A toy robot's left arm hangs from a rounded shoulder pod, and this is the pod's rear half. All places are along the shoulder axis, outward from the torso's shoulder face. A fixed ring on the torso has a web from 10.3 to 12.4 mm with a 40.4 mm bore, which must hold the arm but let it turn; a torso stop (3.4 to 7.6 mm, radius 18 to 23.5 mm) covers 40° up from the lowest point, and the arm must stop 100° forward of hanging. The drive's 14 mm coupling ends at 23 mm; its rear key, 2.4 mm wide, reaches 9 mm radius, and its lugs above and below, at 16.4 mm, need a face to meet after 1.5 mm of travel. The upper arm's hollow 58 mm ball, centred at 36.4 mm and 3.9 mm below the axis, is cut open at 26.8 mm. Its top is flat and level, 24 mm over its centre, while the axis rises 22° outward. It has 4.2 mm holes from the rear at 36.3 mm (8 above) and 32.4 mm (13.6 below). The drive slips at 0.63 N m at most; a child pushes the hand with 10 N, 135 mm out. We need 100,000 a year.

The pod must turn in the ring, take the drive's torque and carry the arm. It is an ABS moulding with 2 mm walls (3.1 mm at the raised almond on its crown), split on the axis so that it closes over ball and coupling.

A 47.2 mm flange from 7.9 to 10.1 mm sits behind the ring's web with 0.2 mm of play. A sector on it spans 40° from the top; with the torso's 40° that leaves 100° of swing. The hand's 1.35 N m puts about 65 N on 15 mm² there, or just over 4 MPa.

A web from 18 to 20 mm is notched for the coupling and its key. Two keys share 0.63 N m at 8 mm, so each bears 39 N, about 10 MPa. The same web stops the coupling's travel.

Two 4 mm pegs enter the ball and fix the arm. Screws enter from this side, in three wells.

The part in build123d (millimetres):

```python
"""Left pod rear, drawn for the right side and mirrored at the end.

The origin is on the ground under the robot's middle: x across, y up, z to the rear, with the parting at z = 0.
The torso's shoulder face, from which the brief counts, meets the shoulder axis at SHOULDER_AT; the axis rises 22 degrees outward."""

import math
from functools import cache
from build123d import *

WALL = 2
DRAFT = 0.7
CONE = 6  # draft of a ring-shaped face that stands across the parting
TALL = 50  # above any shell
PLAY = 0.2
SCREW_HOLE, PILOT_D, PILOT_L = 2.9, 2.1, 18
BOSS_D, WELL_D, COLUMN_D = 5.5, 5.3, 7.8
SPIGOT_D, SPIGOT_H, SEAT_H = 4.6, 1, 3
SHOULDER_AT, SHOULDER_TILT = (53.3, 273), 22
SHOULDER_RANGE = (-10, 100)
RING_W = 12.4
JOURNAL_R = 20
FLANGE_R = 23.6
STOP_FACES = (4.8, 7.6)
POD_WEB = 19
COUPLING_D = 14
COUPLING_KEY_W = 2.4
COUPLING_KEY_R = 9
POD_ROWS = [(12.8, -32.8, 33, 33), (19, -36.6, 36.4, 33), (33, -41, 40, 32.5), (49, -38.8, 38, 31), (62, -30.5, 26, 26.5), (69, -20.5, 8, 17),
            (71.5, -14, -3, 8)]
POD_OUTLINE = [(30, 235), (100.5, 235), (97, 263), (109, 305), (122, 318), (122, 340), (30, 340)]
POD_ALMOND = [(57.5, 311, 0.8), (84, 294, 43), (110.5, 312.5, 0.8), (84, 337, 31)]
POD_SCREWS = [(100.7, 312.3), (65.6, 300.4), (81.6, 259.2)]
POD_PEGS, PEG_D = [(84, 294), (88.5, 272.5)], 4
POD_PLATE_AT, POD_PLATE_DEEP, POD_PLATE_TILT = (86, 321.9), 7.5, 19  # front half only: a flat under the crown for a touch plate
BALL_AT = (88.5, 283)
BALL_R = 29
BALL_TOP = 307
ELBOW_AT, ELBOW_R, TUBE_R = (87.5, 236), 41.5, 17.3
CUFF_TOP = 240
TOUCH_PLATE = (15, 11, 0.3)
SHOULDER = Location((*SHOULDER_AT, 0), (0, 0, SHOULDER_TILT - 90))  # in a shell's drawing: y along the axis, x downward


def polar(radius, angle, about=(0, 0)):
    return about[0] + radius * math.cos(math.radians(angle)), about[1] + radius * math.sin(math.radians(angle))


def outline_at(outline, z, inset):
    """The outline of corners (x, y) or (x, y, radius) at the level z, moved inward by inset."""
    corners = [Vector(*corner[:2]) for corner in outline]
    rounds = [corner[2] if len(corner) > 2 else 0 for corner in outline]
    turn = math.copysign(1, sum(a.cross(b).Z for a, b in zip(corners, corners[1:] + corners[:1])))
    bends = []
    for before, corner, after, radius in zip(corners[-1:] + corners[:-1], corners, corners[1:] + corners[:1], rounds):
        into, out = (corner - before).normalized(), (after - corner).normalized()
        corner += Vector(0, 0, turn).cross(into + out) * inset / (1 + into.dot(out)) + Vector(0, 0, z)
        radius = radius and max(radius - inset * math.copysign(1, turn * into.cross(out).Z), 0.3)
        half = math.radians(into.get_angle(out)) / 2
        leg, bulge = radius * math.tan(half), radius * (1 / math.cos(half) - 1)
        bends.append((corner - into * leg, corner + (out - into).normalized() * bulge, corner + out * leg) if radius else (corner,))
    edges = []
    for bend, following in zip(bends, bends[1:] + bends[:1]):
        if len(bend) > 1:
            edges.append(Edge.make_three_point_arc(*bend))
        edges.append(Edge.make_line(bend[-1], following[0]))
    return Wire(edges)


def prism(outline, start=0, end=TALL, inset=0, draft=DRAFT):
    """A drafted extrusion: the outline holds at start and narrows toward end, or widens if draft is negative."""
    shrink = abs(end - start) * math.tan(math.radians(draft))
    return Solid.make_loft([outline_at(outline, start, inset), outline_at(outline, end, inset + shrink)], ruled=True)


def rectangle(x0, y0, x1, y1, radius=0):
    return [(x0, y0, radius), (x1, y0, radius), (x1, y1, radius), (x0, y1, radius)]


def rib(x0, y0, x1, y1, tip=0, root=TALL):
    """A rib that grows from its tip toward the wall."""
    return prism(rectangle(x0, y0, x1, y1), tip, root, draft=-DRAFT)


def peg(d, start, end, at=(0, 0), draft=DRAFT):
    """A drafted round: d across at start, narrower toward end, or wider if draft is negative."""
    way = Plane((*at, start), (0, 1, 0), (0, 0, end - start))
    return Solid.make_cone(d / 2, d / 2 - abs(end - start) * math.tan(math.radians(draft)), abs(end - start), way)


def post(d, tip, at=(0, 0), root=TALL):
    return peg(d, tip, root, at, -DRAFT)


def turned(profile):
    """Half a body of revolution about y, from points (y, radius). Steps are coned for draft, and so are ends that have no step to a bore."""
    true = [(profile[0][0], 0), *profile, (profile[-1][0], 0)]
    points = [list(point) for point in true]
    for k, ((y0, r0), (y1, r1)) in enumerate(zip(true, true[1:])):
        if y0 == y1 and (r0 * r1 or [y for y, _ in profile].count(y0) == 1):
            points[k + (r1 > r0)][0] += (r1 - r0) * math.tan(math.radians(CONE))
    return Solid.revolve(Face(Wire.make_polygon([(-r, y) for y, r in points])), 180, Axis.Y)


def sector(inner, outer, start, end, arc):
    """Part of a ring about y, with drafted flat ends, that rises from the parting on the -x side through the angle arc."""
    section_of_ring = Face(Wire.make_polygon([(-inner, start - 1), (-outer, start - 1), (-outer, end + 1), (-inner, end + 1)]))
    return Solid.revolve(section_of_ring, arc, Axis.Y) & prism(rectangle(-TALL, start, TALL, end))


def ball(radius, at):
    return Pos(*at) * Rot(0, 0, 90) * Solid.revolve(Face(Wire([Edge.make_three_point_arc((0, -radius), (-radius, 0), (0, radius)),
                                                               Edge.make_line((0, radius), (0, -radius))])), 180, Axis.Y)


def glide(rows, y):
    """The sizes at the height y, on curves that pass through the rows and never overshoot them."""
    rates = [[(v - u) / (b[0] - a[0]) for u, v in zip(a, b)] for a, b in zip(rows, rows[1:])]
    slopes = [rates[0], *([2 * p * q / (p + q) if p * q > 0 else 0 for p, q in zip(a, b)] for a, b in zip(rates, rates[1:])), rates[-1]]
    k = min(max(sum(row[0] <= y for row in rows) - 1, 0), len(rows) - 2)
    step = rows[k + 1][0] - rows[k][0]
    t = min(max((y - rows[k][0]) / step, 0), 1)
    return [(1 + 2 * t) * (1 - t) ** 2 * a + t * (1 - t) ** 2 * step * p + t * t * (3 - 2 * t) * b + t * t * (t - 1) * step * q
            for a, b, p, q in zip(rows[k], rows[k + 1], slopes[k], slopes[k + 1])]


def body(rows, wall=0, full=0.8, slopes=(0.015, -0.015), widest=None, ruled=False):
    """Half a sculpted body, lofted along y through rows (y, x0, x1, depth); with wall, the room inside it.
    full: 0.55 gives elliptic sections, 1 nearly square ones. slopes: how the two ends lean. widest: the x of the deepest line."""
    first, last = rows[0][0] + wall * math.hypot(1, slopes[0]), rows[-1][0] - wall * math.hypot(1, slopes[1])
    if ruled:
        heights = [first, *(row[0] for row in rows[1:-1]), last]
    else:
        heights = [first + (last - first) * (0.5 - 0.5 * math.cos(math.pi * k / 10) + k / 10) / 2 for k in range(11)]
    sections = []
    for y in heights:
        near = [(glide(rows, y + wall * math.sin(a)), wall * math.cos(a)) for a in (math.radians(k) for k in range(-85, 86, 5))]
        least = min if wall >= 0 else max
        x0, x1, deep = (way * least(way * row[i] - reach for row, reach in near) for i, way in ((1, -1), (2, 1), (3, 1)))
        slope = slopes[0] + (slopes[1] - slopes[0]) * (y - first) / (last - first)
        middle = (x0 + x1) / 2 if widest is None else widest
        arcs = [[(x, 0), (x + math.copysign(0.03 * deep, middle - x), full * deep), (middle + full * (x - middle), deep), (middle, deep)] for x in (x0, x1)]
        curves = [Edge.make_bezier(*[(x, y + slope * z, z) for x, z in arc]) for arc in (arcs[0], arcs[1][::-1])]
        sections.append(Wire([*curves, Edge.make_line((x1, y, 0), (x0, y, 0))]))
    skin = [face for face in Solid.make_loft(sections, ruled).faces() if face.center().Z > 0.01]
    rim = Wire([edge for face in skin for edge in face.edges() if edge.center().Z < 1e-4])
    return Solid(Shell([*skin, Face(rim)])).fix()


def columns(places):
    """Inside the half that the screws enter: the columns round their wells."""
    return [post(COLUMN_D, 0, at) for at in places]


def wells(places):
    """The wells, screw holes and locating sockets in those columns."""
    return [post(WELL_D, SEAT_H, at, TALL + 1).fuse(peg(SCREW_HOLE, SEAT_H, 0, at), peg(SPIGOT_D + PLAY, SPIGOT_H, -1, at, -DRAFT)) for at in places]


def bosses(places, tip=0, root=TALL):
    """Screw bosses with cored pilot holes."""
    return [post(BOSS_D, tip, at, root) - peg(PILOT_D, tip, tip + math.copysign(PILOT_L, root - tip), at, 0.55) for at in places]


def spigots(places):
    """The boss tips that locate one half in the other."""
    return [peg(SPIGOT_D, 0, -SPIGOT_H, at) - peg(PILOT_D, 0, -SPIGOT_H, at, -0.55) for at in places]


def close_with_screws(places, entered):
    if entered:
        add(wells(places), mode=Mode.SUBTRACT)
    else:
        add(spigots(places))


def shoulder_stop(front, start, end):
    """Torso and pod each have one on their flange: the front pair meets when the arm is back, the rear pair when it is raised."""
    return sector(JOURNAL_R - 3, FLANGE_R - 0.1, start, end, 90 - abs(SHOULDER_RANGE[not front]) / 2 - 0.05)


def upper_arm_form(wall):
    with BuildPart() as tube:
        with BuildSketch(Plane((*ELBOW_AT, 0), (1, 0, 0), (0, -1, 0))):
            with Locations((ELBOW_R, 0)):
                Circle(TUBE_R - wall)
            split(bisect_by=Plane.XZ, keep=Keep.BOTTOM)
        revolve(axis=Axis((*ELBOW_AT, 0), (0, 0, 1)), revolution_arc=75)
        add(ball(BALL_R - wall, BALL_AT))
        add(prism(rectangle(50, CUFF_TOP + 0.1, 160, BALL_TOP), inset=wall), mode=Mode.INTERSECT)
    return tube.part


@cache
def pod_form(wall):
    with BuildPart() as form:
        add(SHOULDER * body(POD_ROWS, wall, 0.57))
        add(prism(POD_OUTLINE, inset=wall), mode=Mode.INTERSECT)
        inner = RING_W - 2.1 - PLAY
        if wall:
            add(SHOULDER * turned([(1, JOURNAL_R - wall), (18, JOURNAL_R - wall)]))
        else:
            add(SHOULDER * turned([(inner - 2.2, JOURNAL_R - 3), (inner - 2.2, FLANGE_R), (inner, FLANGE_R), (inner, JOURNAL_R), (17, JOURNAL_R)]))
            add(prism(POD_ALMOND) & SHOULDER * body(POD_ROWS, -1.1, 0.57))
    return form.part


@cache
def pod_half(front):
    bore, key = (COUPLING_D + PLAY) / 2, (COUPLING_KEY_W + PLAY) / 2
    with BuildPart() as notch:  # for the coupling and one of its keys
        add(turned([(POD_WEB - 4, bore), (POD_WEB + 4, bore)]))
        add(prism(rectangle(-key, POD_WEB - 3, key, POD_WEB + 3), COUPLING_KEY_R + PLAY, 1, draft=-DRAFT))
    with BuildPart() as room:
        add(pod_form(WALL))
        add(bosses(POD_SCREWS) if front else columns(POD_SCREWS), mode=Mode.SUBTRACT)
        add(SHOULDER * (rib(-11, POD_WEB - 1, 11, POD_WEB + 1) - notch.part), mode=Mode.SUBTRACT)
        if front:
            (x, y), half_long = POD_PLATE_AT, TOUCH_PLATE[0] / 2 + PLAY
            flat = Plane((x, y, POD_PLATE_DEEP), z_dir=(0, *polar(1, POD_PLATE_TILT)))
            add(rib(x - half_long, y - 10, x + half_long, y + 8, 1.5, 30).split(flat), mode=Mode.SUBTRACT)
    with BuildPart() as half:
        add([pod_form(0), SHOULDER * shoulder_stop(front, STOP_FACES[0], 9)])
        add(room.part, mode=Mode.SUBTRACT)
        add(upper_arm_form(-0.15) & prism(rectangle(90, 230, 160, 320)), mode=Mode.SUBTRACT)
        for at in POD_PEGS:  # they enter the upper arm's ball
            under = math.sqrt(BALL_R ** 2 - math.dist(at, BALL_AT) ** 2)
            add(post(PEG_D, under - 3, at) & SHOULDER * body(POD_ROWS, WALL / 2, 0.57))
        close_with_screws(POD_SCREWS, not front)
    return half.part


def make_right_pod_rear():
    return pod_half(False)


result = mirror(make_right_pod_rear(), Plane.YZ)
```
